Main body of a hydraulic lathe chuck; it guides three jaws and a central plunger. Depths are from the front face.
- Jaws at 0°, 120° and 240° slide 4.4 mm inward from the 127 mm radius. Neck 39.96 wide; rails 64.4 wide, at 18 to 33 deep; keel 33 wide, to 37.5. A 20 mm web runs on into the bore, its outer edge slanting from radius 90 at 38 deep to 70 at 81, with an 8 mm fillet at its root.
- Plunger: 147.95 across, entered from behind, front end 32 deep, rear end 76, moving 19 mm back to 95. Its 95 mm hub reaches 19 deep.
- Mounting ring: 219.98 across, seated 95 deep, held by three M8 screws on 184, midway between the jaws.
- Six M16 bolts on 171.4, 15° either side of 60°, 180° and 300°.
- Cover: 111.8 across, 9 thick, three M6 on 98, likewise midway. Its 79.6 mm sleeve reaches 48 deep.
- Each jaw tilts with about 3.7 kN m.
- Coolant, chips, daily grease.
- Wanted: threads for work stops, a hoisting point for 38 kg, stroke marks.
- 2,000 a year.

The jaws' tilt decides the section: 18 mm of steel stays above the rails, with shoulders 12.5 mm wide each side of the 40 mm neck slot. I use a 42CrMo4 forging, quenched and tempered, turned and then milled from the face. Ways and bore are induction hardened and ground, since they slide at every clamping. The ways run open at both ends so that a T-slot cutter can pass.

The bore is 148 mm, 0.05 over the plunger, with a 3 mm wide relief at its floor for the grinding wheel. The bolt heads sink 28 mm, which leaves 4 mm above the bore's floor. Beside the bore, the bolt holes leave only 2.95 mm of wall, 2.45 at the relief and 1.95 at the chamfer of the rear mouth. The bolt circle and the plunger fix that, and it is the thinnest place.

Six M10 threads near the rim take stops, and a radial M10 takes a lifting eye. Two lines beside the first way, 4.4 mm apart, show the stroke's limits.

CAD program (build123d, mm):

```python
"""Body."""

from math import radians, tan
from build123d import *

JAW_ANGLES = (0, 120, 240)
GAP_ANGLES = (60, 180, 300)
PAIR_ANGLES = tuple(gap + side for gap in GAP_ANGLES for side in (-15, 15))
EDGE = 0.5
TAP_DRILL = {4: 3.3, 6: 5, 8: 6.8, 10: 8.5, 12: 10.2}
BODY_D, BODY_L, RIM_CHAMFER = 254, 100, 2
RING_MARKS, MARK_DEPTH = (142, 202), 0.4
INDEX_X, MARK_L = 113.5, 6  # a line on the master jaw reads against two stroke limits beside way 1
RECESS_D, RECESS_DEPTH = 220, 5  # rear recess of a 10 inch power chuck
BORE_D = 148
BORE_FLOOR = -32
BORE_RELIEF_D, BORE_RELIEF_W = 149, 3  # run-out for the grinding wheel
STEP_D, STEP_FLOOR = 108, -17.5  # lets the rails in from behind
CENTRE_D = 80
BOLT_CIRCLE = 171.4
BOLT_HOLE = 17.5
BOLT_CBORE = 26
BOLT_SINK = 28
FIXTURE, FIXTURE_CIRCLE = 10, 225  # tapped, for stops and fixtures
EYE, EYE_Z = 10, -55  # tapped, for a lifting eye
THREAD_DEPTH, DRILL_DEPTH = 17, 22  # blind tapped holes
WAY_W, RAIL_W, KEEL_W = 40, 65, 34
RAIL_TOP, RAIL_BOTTOM, WAY_FLOOR = -18, -33, -38
CORNER = 1  # chamfer of all edges that run in corners; the rail slots' corners, drawn sharp, keep a radius of this size from the cutter
WEDGE_ANGLE, STROKE = 13, 19
SLOPE = tan(radians(WEDGE_ANGLE))
JAW_STROKE = STROKE * SLOPE
WEB_W = 20
WEB_ROOT_X = 90
NOTCH_W, NOTCH_X, NOTCH_FLOOR = WEB_W + 2, WEB_ROOT_X, -76  # room in the body for the web
ADAPTER_FRONT = RECESS_DEPTH - BODY_L
ADAPTER_SCREW = 8
ADAPTER_CIRCLE = 184
COVER_D = 112
COVER_SCREW = 6
COVER_CIRCLE = 98
COVER_T = 9


def on_circle(d, angles, z, rear=False):
    """Places on a bolt circle, facing the front or the rear."""
    return [Rot(Z=a) * Pos(d / 2, 0, z) * Rot(X=180 * rear) for a in angles]


def radial(r, angle, z):
    """A place that faces outward."""
    return Rot(Z=angle) * Pos(r, 0, z) * Rot(Y=90)


def both_sides(half):
    """A symmetric outline from its half at +u."""
    return half + [(-u, v) for u, v in reversed(half)]


def turned(outline):
    """A piece turned about Z from (diameter, z) corners."""
    with BuildPart() as p:
        with BuildSketch(Plane.XZ):
            Polygon(*[(d / 2, z) for d, z in outline], align=None)
        revolve(axis=Axis.Z)
    return p.part


def bore(d, depth, drilled=0, tip_d=None, mouth=0):
    """The room of a hole along -Z; a drill of tip_d goes on to `drilled` and ends in its point."""
    outline = [(0, 1), (d + 2 * mouth, 1), (d + 2 * mouth, 0), (d, -mouth)] if mouth else [(0, 1), (d, 1)]
    outline.append((d, -depth))
    if drilled:
        tip_d = tip_d or d
        outline += [(tip_d, -depth), (tip_d, -drilled), (0, -drilled - tip_d / 2 / tan(radians(59)))]
    else:
        outline.append((0, -depth))
    return turned(list(dict.fromkeys(outline)))


def tapped(d):
    return bore(d, THREAD_DEPTH, DRILL_DEPTH, TAP_DRILL[d], EDGE)


def mark(length):
    """An engraved line along Y, in a face at z = 0."""
    with BuildPart() as p:
        with BuildSketch(Plane.XZ):
            Polygon((-MARK_DEPTH, 0), (0, -MARK_DEPTH), (MARK_DEPTH, 0), align=None)
        extrude(amount=length / 2, both=True)
    return p.part


def corners_at(sketch, u):
    """The corners of a symmetric sketch that lie u to either side of its middle."""
    return sketch.vertices().filter_by(lambda v: abs(abs(v.X) - u) < 0.001)


BODY_OUTLINE = [
    (COVER_D, 0), (COVER_D, -COVER_T), (CENTRE_D + 2 * EDGE, -COVER_T), (CENTRE_D, -COVER_T - EDGE),
    (CENTRE_D, STEP_FLOOR), (STEP_D, STEP_FLOOR), (STEP_D, BORE_FLOOR), (BORE_RELIEF_D, BORE_FLOOR),
    (BORE_RELIEF_D, BORE_FLOOR - BORE_RELIEF_W), (BORE_D, BORE_FLOOR - BORE_RELIEF_W), (BORE_D, ADAPTER_FRONT + 1),
    (BORE_D + 2, ADAPTER_FRONT), (RECESS_D, ADAPTER_FRONT), (RECESS_D, -BODY_L + 1), (RECESS_D + 2, -BODY_L),
    (BODY_D - 2, -BODY_L), (BODY_D, -BODY_L + 1), (BODY_D, -RIM_CHAMFER), (BODY_D - 2 * RIM_CHAMFER, 0)]
STROKE_MARKS = INDEX_X, INDEX_X - JAW_STROKE

with BuildPart() as way:
    with BuildSketch(Plane.YZ) as section:
        Polygon(*both_sides([(KEEL_W / 2, WAY_FLOOR), (KEEL_W / 2, RAIL_BOTTOM), (RAIL_W / 2, RAIL_BOTTOM),
                             (RAIL_W / 2, RAIL_TOP), (WAY_W / 2, RAIL_TOP), (WAY_W / 2, 1)]), align=None)
        chamfer(corners_at(section, WAY_W / 2).group_by(Axis.Y)[0], CORNER)
        chamfer(corners_at(section, KEEL_W / 2).group_by(Axis.Y)[-1], CORNER)
    extrude(amount=BODY_D / 2 + 1)
    with BuildSketch(Plane.XY.offset(NOTCH_FLOOR)):
        SlotCenterPoint((NOTCH_X / 2, 0), (NOTCH_X, 0), NOTCH_W)
    extrude(amount=WAY_FLOOR - NOTCH_FLOOR)
with BuildPart() as p:
    add(turned(BODY_OUTLINE))
    for d in RING_MARKS:
        add(turned([(d - 2 * MARK_DEPTH, 0), (d, -MARK_DEPTH), (d + 2 * MARK_DEPTH, 0)]), mode=Mode.SUBTRACT)
    with PolarLocations(0, len(JAW_ANGLES)):
        add(way.part, mode=Mode.SUBTRACT)
    with Locations(*[(x, -WAY_W / 2) for x in STROKE_MARKS]):
        add(mark(2 * MARK_L), mode=Mode.SUBTRACT)
    with Locations(*on_circle(BOLT_CIRCLE, PAIR_ANGLES, 0)):
        add(bore(BOLT_CBORE, BOLT_SINK, mouth=EDGE), mode=Mode.SUBTRACT)
        Hole(BOLT_HOLE / 2, BODY_L)
    with Locations(*on_circle(FIXTURE_CIRCLE, PAIR_ANGLES, 0)):
        add(tapped(FIXTURE), mode=Mode.SUBTRACT)
    with Locations(*on_circle(COVER_CIRCLE, GAP_ANGLES, 0)):
        Hole(COVER_SCREW / 2, -STEP_FLOOR)
    with Locations(*on_circle(ADAPTER_CIRCLE, GAP_ANGLES, ADAPTER_FRONT, rear=True)):
        add(tapped(ADAPTER_SCREW), mode=Mode.SUBTRACT)
    with Locations(radial(BODY_D / 2, GAP_ANGLES[0], EYE_Z)):
        add(tapped(EYE), mode=Mode.SUBTRACT)

result = p.part
```
